On a tracking camera's circuit board, the image sensor and its flex need a cover against fingers. The cover does not hold or aim the sensor. It must go on by hand, without screws or glue.

Datum: the board's front face, midway between two slots made for the cover.

- Slots: 1.7 wide × 4.2 long, with corners of 0.5 mm radius, centred 6.1 mm to each side, through the 1.6 mm board.
- Lens barrel: Ø6, 3.7 mm above the datum, its front 4.0 mm off the board. Nothing may stand in front of it.
- Sensor housing: 6.5 mm square round the barrel, 2.6 mm high.
- Flex connector: 8 × 3.2 mm, 1.4 mm high, centred 4.3 mm below the datum.
- Room: 7.5 mm to each side, 8.8 mm up to the board's edge, and 2 mm behind the board.
- Load: handling only. Quantity: 3,000 a year.

Thin walls with built-in catches, 3,000 times a year, justify a mould. I choose ABS, which bends enough for a snap that is fitted once.

The cover is a 13.5 × 17.2 mm cap, 3.9 mm high, with 1 mm walls and 3° of draft. The lens stands 0.1 mm proud through a hole with 0.5 mm of room round it.

Two arms pass through the slots and catch behind the board. An arm that began at the rim would be too short to bend, so slits in the side walls free it 2.8 mm further up, which makes it 4.6 mm long. It bends 0.29 mm on the way in: 1.5 × 1 × 0.29 / 4.6² = 2.1 % strain. The catch sits 0.2 mm beyond the nominal board thickness, 1.8 mm below the rim, for boards that come out thick: 1.6 mm board is commonly made to ±10 %, so it can be 1.76 mm thick, and a catch only 0.1 mm beyond would stay 0.06 mm inside the slot and not hold. On the thinnest board, 1.44 mm, the cover can lift 0.36 mm, which brings the edge of its hole 0.26 mm ahead of the barrel, but round it and not before it.

The hole for the lens is 7 mm wide. The arms are 3.2 mm wide and can slide 0.4 mm up or down before they meet the slots' rounded corners. With only 0.15 mm of room, a finger that slides the cover would push the lens too and could spoil its aim; 0.5 mm leaves 0.1 mm between them. So wide a hole runs into the round along the cap's upper edge, and is cut deeper than the wall so that no thin lip stays inside.

Tongues of the cavity reach down beside the arms and form the barbs, so the mould needs no slides.

The part in CadQuery (millimetres):

```python
"""Lens shroud. Its rim sits on the board. It covers the camera module, and bears no part in holding it."""

import math
import cadquery as cq

BOARD_T = 1.6
SHROUD_Y, SHROUD_W, SHROUD_L, SHROUD_H, SHROUD_WALL, SHROUD_DRAFT, SHROUD_R = 29.9, 13.5, 17.2, 3.9, 1, 3, 1.5
SNAP_W, SNAP_SLIT, SNAP_SLIT_R, SNAP_ROOT, SNAP_TAPER = 3.2, 1.4, 0.4, 2.8, 5
SNAP_BARB, SNAP_LAND, SNAP_NOSE = 0.4, 0.2, 1.5  # an arm bends 0.29 on its way in, at 2.1 % strain
SNAP_CATCH = -BOARD_T - 0.2  # leaves room for a board that is 10 % too thick
LENS_Y = 33.6
LENS_D = 6
LENS_PLAY = 0.5  # the arms can slide 0.4 in their slots


def shroud_body(inset=0):
    """The shroud's drafted outside, or the room in it."""
    outline = (
        cq.Sketch()
        .rect(SHROUD_W - 2 * inset, SHROUD_L - 2 * inset)
        .vertices()
        .fillet(SHROUD_R + 0.4 - inset)
        .reset()
    )
    return (
        cq.Workplane("XY")
        .placeSketch(outline)
        .extrude(SHROUD_H - inset, taper=SHROUD_DRAFT)
        .faces(">Z")
        .edges()
        .fillet(SHROUD_R - inset)
    )


def snap_half_width(z):
    return SNAP_W / 2 + z * math.tan(math.radians(SNAP_TAPER))


def shroud_side(z):
    return SHROUD_W / 2 - z * math.tan(math.radians(SHROUD_DRAFT))


def snap_band():
    """The tapering width of the two snap arms, right across the shroud."""
    tip = SNAP_CATCH - SNAP_NOSE
    return (
        cq.Workplane("YZ")
        .polyline([(-snap_half_width(tip), tip), (snap_half_width(tip), tip), (snap_half_width(0), 0), (-snap_half_width(0), 0)])
        .close()
        .extrude(SHROUD_W, both=True)
    )


tip, barb = SNAP_CATCH - SNAP_NOSE, shroud_side(SNAP_CATCH) + SNAP_BARB
arms = (  # reach through the board and catch behind it
    cq.Workplane("XZ")
    .polyline([(shroud_side(0) - SHROUD_WALL, 0), (shroud_side(tip) - SHROUD_WALL, tip), (shroud_side(0), tip), (barb - 0.02, SNAP_CATCH - SNAP_LAND),
               (barb, SNAP_CATCH), (shroud_side(SNAP_CATCH), SNAP_CATCH), (shroud_side(0), 0)])
    .close()
    .extrude(SNAP_W, both=True)
    .mirror("YZ", union=True)
    .intersect(snap_band())
)

top = snap_half_width(SNAP_ROOT)
slit = (
    cq.Sketch()
    .polygon([(SNAP_W / 2, 0), (SNAP_W / 2 + SNAP_SLIT, 0), (top + 2 * SNAP_SLIT_R, SNAP_ROOT), (top, SNAP_ROOT), (SNAP_W / 2, 0)])
    .vertices(">Y")
    .fillet(SNAP_SLIT_R)
    .reset()
)
slits = cq.Workplane("YZ").placeSketch(slit).extrude(SHROUD_W, both=True).mirror("XZ", union=True)

lens_depth = 2 * SHROUD_WALL  # deep enough to clear the round inside
lens_hole = (
    cq.Workplane("XY", origin=(0, LENS_Y - SHROUD_Y, SHROUD_H - lens_depth))
    .circle(LENS_D / 2 + LENS_PLAY + lens_depth * math.tan(math.radians(SHROUD_DRAFT)))
    .extrude(lens_depth, taper=SHROUD_DRAFT)
)

shroud = shroud_body().cut(shroud_body(SHROUD_WALL)).cut(slits).union(arms).cut(lens_hole)

result = shroud
```
